We need the piece that carries a small robot arm on a counter. Heights count from the counter.

- Counter: four M6 threads on a 110 mm circle, at 45° to x; two 5 mm pins, 7 mm tall, on that circle along x.
- First joint, at 90.85 mm: a 55.96 mm pilot dips 2 mm in. A split clamp grips a rim 69 mm across and 2.4 mm thick at its edge, with a 15° flank, on a 64 mm neck that ends 5 mm below the face. A 2 mm dowel enters 3 mm deep, 30 mm out on +x.
- A 90 mm rubber ring hides the clamp and must be prised off for repairs.
- M16 × 1.5 panel socket, 15 mm of thread, 20 mm collar: facing +y, 26 mm up.
- Closing disc below: 100 × 1.5 mm, six M3 button screws on 92 mm, O-ring 82 × 1.5.

Load: 80 N m, tilting or twisting. Splash water. Stay within a 160 mm circle, socket included. 4,000 a year.

The shape is round with a large hollow for wiring, so it is turned from thick 6061-T6 tube; only pockets, holes, a notch and the socket's seat are milled. At 4,000 a year this needs no casting die.

The outside widens from 89 mm under the clamp to 128 mm at the counter, which leaves metal round the 110 mm bolt circle. Four pockets, 12.6 mm wide and open outward, let the M6 screws and their key in from above. Their floors are 20 mm thick.

The neck is the slimmest section, 64 mm outside and 56 mm inside. At 80 N m it sees 80,000 / 10,650 = 7.5 MPa.

The disc lies in a 3.5 mm recess, so disc and screw heads (1.5 + 1.65 mm) stay clear of the counter. The O-ring sits in the recess's inner corner, squeezed from 1.5 to 1.2 mm.

A flat at 56 mm from the axis seats the socket and leaves 15 mm of wall for its thread. A small notch under the rubber ring, opposite the socket, takes a screwdriver.

The part in FreeCAD (millimetres):

```python
"""Foot."""

import math
import FreeCAD as App
import Part
from FreeCAD import Vector

SHOULDER_HEIGHT = 151.85
LEAD = 0.4  # lead-in chamfer
PITCH = {2: 0.4, 2.5: 0.45, 3: 0.5, 4: 0.7, 5: 0.8, 6: 1, 8: 0.5, 10: 1, 16: 1.5}  # from M8 on, fine threads
CLEAR = {2.5: 2.9, 3: 3.4, 4: 4.5, 5: 5.5, 6: 6.6}
FLANK, RIM_HEIGHT, NECK_WALL = 15, 2.5, 4  # V-rims under the clamps
DOWEL = 2
DOWEL_DEPTH = 3.8


class Seam:
    """A clamped connection: two V-rims, a pilot and a dowel under a split clamp."""

    def __init__(self, r, band, rim, lip):
        self.r = r
        self.band = band
        self.rim = rim
        self.lip = lip
        self.neck = rim - RIM_HEIGHT
        self.root = lip + RIM_HEIGHT * math.tan(math.radians(FLANK))
        self.bore = self.neck - NECK_WALL
        self.dowel = self.neck - NECK_WALL / 2


LARGE_SEAM = Seam(r=45, band=10, rim=34.5, lip=2.4)
LARGE_FACE = 56  # port axis to the output face
FOOT, FOOT_SKIRT, FOOT_BOLTS, FOOT_POCKET, FOOT_FLOOR, POCKET_FLARE = 128, 15, 110, 12.6, 20, 12
FOOT_TOP = SHOULDER_HEIGHT - LARGE_FACE - LARGE_SEAM.band / 2
PRY_NOTCH = (5, 1.5, 1.5)  # under the foot's flat ring, opposite the connector: width, depth, height
FOOT_ROOM = 82
FOOT_PLATE = 100
FOOT_RECESS = 3.5
PLATE_SCREWS = 92
GLAND = 1.2
GLAND_WIDTH = 2
INLET_HEIGHT, INLET_FACE = 26, 56
UP, DOWN = Vector(0, 0, 1), Vector(0, 0, -1)


def circle_of(r, angles, z):
    return [Vector(r * math.cos(math.radians(a)), r * math.sin(math.radians(a)), z) for a in angles]


def drill(spots, d, depth, direction):
    """Cylinders for a pattern of holes."""
    return [Part.makeCylinder(d / 2, depth, spot, direction) for spot in spots]


def round_edge(shape, r, z, radius):
    """Fillets the circular edge of radius r at height z."""
    edges = [e for e in shape.Edges if isinstance(e.Curve, Part.Circle)
             and abs(e.Curve.Radius - r) < 1e-4 and abs(e.CenterOfMass.z - z) < 1e-4]
    return shape.makeFillet(radius, edges)


def foot_body():
    seam, shoulder, gland = LARGE_SEAM, FOOT_TOP - LARGE_SEAM.band / 2, FOOT_ROOM / 2 + GLAND_WIDTH
    plate = FOOT_PLATE / 2 + 0.3
    ceiling = shoulder - 6
    points = [(seam.bore, FOOT_TOP - LEAD), (seam.bore + LEAD, FOOT_TOP),
              (seam.rim, FOOT_TOP), (seam.rim, FOOT_TOP - seam.lip),
              (seam.neck, FOOT_TOP - seam.root), (seam.neck, shoulder),
              (seam.r - 0.5, shoulder), (FOOT / 2, FOOT_SKIRT),
              (FOOT / 2, 0.6), (FOOT / 2 - 0.6, 0),
              (plate + LEAD, 0), (plate, LEAD), (plate, FOOT_RECESS),
              (gland, FOOT_RECESS), (gland, FOOT_RECESS + GLAND), (FOOT_ROOM / 2, FOOT_RECESS + GLAND),
              (FOOT_ROOM / 2, shoulder - 20), (FOOT_ROOM / 2 - 3, ceiling),
              (seam.bore + LEAD, ceiling), (seam.bore, ceiling + LEAD)]
    section = Part.Face(Part.makePolygon([Vector(x, 0, z) for x, z in points + points[:1]]))
    body = section.revolve(Vector(0, 0, 0), UP, 360)
    body = round_edge(body, FOOT / 2, FOOT_SKIRT, 20)
    return round_edge(body, FOOT_ROOM / 2 - 3, ceiling, 3)


def foot_pocket():
    """One bolt pocket of the foot, on +x: a round end that opens toward the rim."""
    flare = math.radians(POCKET_FLARE)
    r, center = FOOT_POCKET / 2, FOOT_BOLTS / 2
    apex = center - r / math.sin(flare)
    mouth = FOOT / 2 + 8
    half = (mouth - apex) * math.tan(flare)
    x, y = center - r * math.sin(flare), r * math.cos(flare)
    a, b = Vector(mouth, half, FOOT_FLOOR), Vector(x, y, FOOT_FLOOR)
    c, d = Vector(x, -y, FOOT_FLOOR), Vector(mouth, -half, FOOT_FLOOR)
    wire = Part.Wire([Part.LineSegment(a, b).toShape(),
                      Part.Arc(b, Vector(center - r, 0, FOOT_FLOOR), c).toShape(),
                      Part.LineSegment(c, d).toShape(),
                      Part.LineSegment(d, a).toShape()])
    return Part.Face(wire).extrude(Vector(0, 0, FOOT_TOP))


DIAGONALS = [45, 135, 225, 315]

foot = foot_body()

pocket = foot_pocket()
cutters = [pocket.rotated(Vector(0, 0, 0), UP, angle) for angle in DIAGONALS]

# pry notch, with a round inner end
notch_at = Vector(0, PRY_NOTCH[1] - LARGE_SEAM.r - PRY_NOTCH[0] / 2, FOOT_TOP - LARGE_SEAM.band / 2)
cutters += drill([notch_at], PRY_NOTCH[0], PRY_NOTCH[2], DOWN)

# bolts
cutters += drill(circle_of(FOOT_BOLTS / 2, DIAGONALS, FOOT_FLOOR), CLEAR[6], FOOT_FLOOR, DOWN)
# dowel
cutters += drill([Vector(LARGE_SEAM.dowel, 0, FOOT_TOP)], DOWEL, DOWEL_DEPTH, DOWN)
# seats
cutters += drill(circle_of(FOOT_BOLTS / 2, [0, 180], 0), 5, 8, UP)
# plate: threads and their core holes
plate_spots = circle_of(PLATE_SCREWS / 2, range(30, 360, 60), FOOT_RECESS)
cutters += drill(plate_spots, 3, 5.5, UP)
cutters += drill(plate_spots, 3 - PITCH[3], 5.5 + 2 * PITCH[3], UP)
# spot face
cutters += drill([Vector(0, INLET_FACE + 10, INLET_HEIGHT)], 24, 10, Vector(0, -1, 0))
# inlet
cutters += drill([Vector(0, INLET_FACE, INLET_HEIGHT)], 16, INLET_FACE - FOOT_ROOM / 2 + 1, Vector(0, -1, 0))

for cutter in cutters:
    foot = foot.cut(cutter)

result = foot.removeSplitter()
Part.show(result)
```
